- Joins a 25 mm rod at right angles to a 40 mm tube, so that a locating pin can be set along and about both.
- Datum: the tube's axis, along y. The rod runs along x, 45 below it.
- Caps close over each bar from outside and stop 0.5 short of its axis. The tube's caps are 18 wide, with M8 screws 60 apart that reach 15.5 past the axis. The rod's cap is 16 wide, with M6 screws 48 apart that reach 14.5.
- M8 screws are tightened to 12 N m.
- Load: 370 N sideways at the pin, 147 along the rod from the tube and 52 to the side of the rod.
- It must hold by friction alone and leave no marks.
- 150 a year.

The load can twist the clamp about the tube with 370 × 0.147 = 54 N m. An M8 at 12 N m pulls 12 / (0.2 × 0.008) = 7.5 kN. One cap with two screws then holds 0.15 × 2 × 15,000 × 0.02 = 90 N m. I use two for margin, 44 apart. That spacing also steadies the clamp when the load acts along the tube, with 54 / 0.044 = 1.2 kN at each cap. One cap is enough for the rod, which the load can twist with 370 × 0.052 = 19 N m. Its M6 screws must be tightened to 4 N m: each then pulls 4 / (0.2 × 0.006) = 3.3 kN, and the cap holds 0.15 × 2 × 6,700 × 0.0125 = 25 N m.

The body is a milled block of 6061-T6, 78 x 62 and 44 high. It has half a 40 bore on top and half a 25 bore across the bottom, with 12.5 of metal between them. Both faces stop 0.5 short of the bar's axis. With the caps' own 0.5 this leaves a gap of 1, so the screws squeeze the bar and never close the joint.

The M8 threads are 17.5 deep and the M6 threads 16, a little more than their screws reach.

The part in FreeCAD (millimetres):

```python
"""Cross clamp. The tube lies along y through the origin, the rod along x below it."""

import FreeCAD as App
import Part
from FreeCAD import Vector

X, Y, Z = Vector(1, 0, 0), Vector(0, 1, 0), Vector(0, 0, 1)
PITCH = {3: 0.5, 4: 0.7, 5: 0.8, 6: 1, 8: 1.25, 10: 1.5}
STEP = 30
TUBE_D = 40
ROD_D = 25
CLAMP_L = 78
CLAMP_W = 62
SPLIT = 0.5
CAP_W = 18
CAP_Y = 22
ROD_CAP_X = 24
CROSS_OFFSET = 45


def holes(shape, points, way, d, depth):
    """Round holes from these points along way."""
    for p in points:
        shape = shape.cut(Part.makeCylinder(d / 2, depth, Vector(*p), way))
    return shape


def tapped(shape, points, way, d, depth):
    """Blind threads, drilled two pitches deeper."""
    shape = holes(shape, points, way, d, depth)
    return holes(shape, points, way, round(d - PITCH[d] + 0.01, 1), depth + 2 * PITCH[d])


def half_bore(shape, centre, way, d):
    return shape.cut(Part.makeCylinder(d / 2, 200, Vector(*centre) - way * 100, way))


part = Part.makeBox(CLAMP_L, CLAMP_W, CROSS_OFFSET - 2 * SPLIT,
                    Vector(-CLAMP_L / 2, -CLAMP_W / 2, SPLIT - CROSS_OFFSET))
part = part.makeFillet(CAP_W / 2, [e for e in part.Edges if e.BoundBox.ZLength > 1])
part = half_bore(part, (0, 0, 0), Y, TUBE_D)
part = half_bore(part, (0, 0, -CROSS_OFFSET), X, ROD_D)
part = tapped(part, [(x, y, -SPLIT) for x in (-STEP, STEP) for y in (-CAP_Y, CAP_Y)], Z * -1, 8, 17.5)
part = tapped(part, [(0, y, SPLIT - CROSS_OFFSET) for y in (-ROD_CAP_X, ROD_CAP_X)], Z, 6, 16)

result = part
Part.show(result)
```
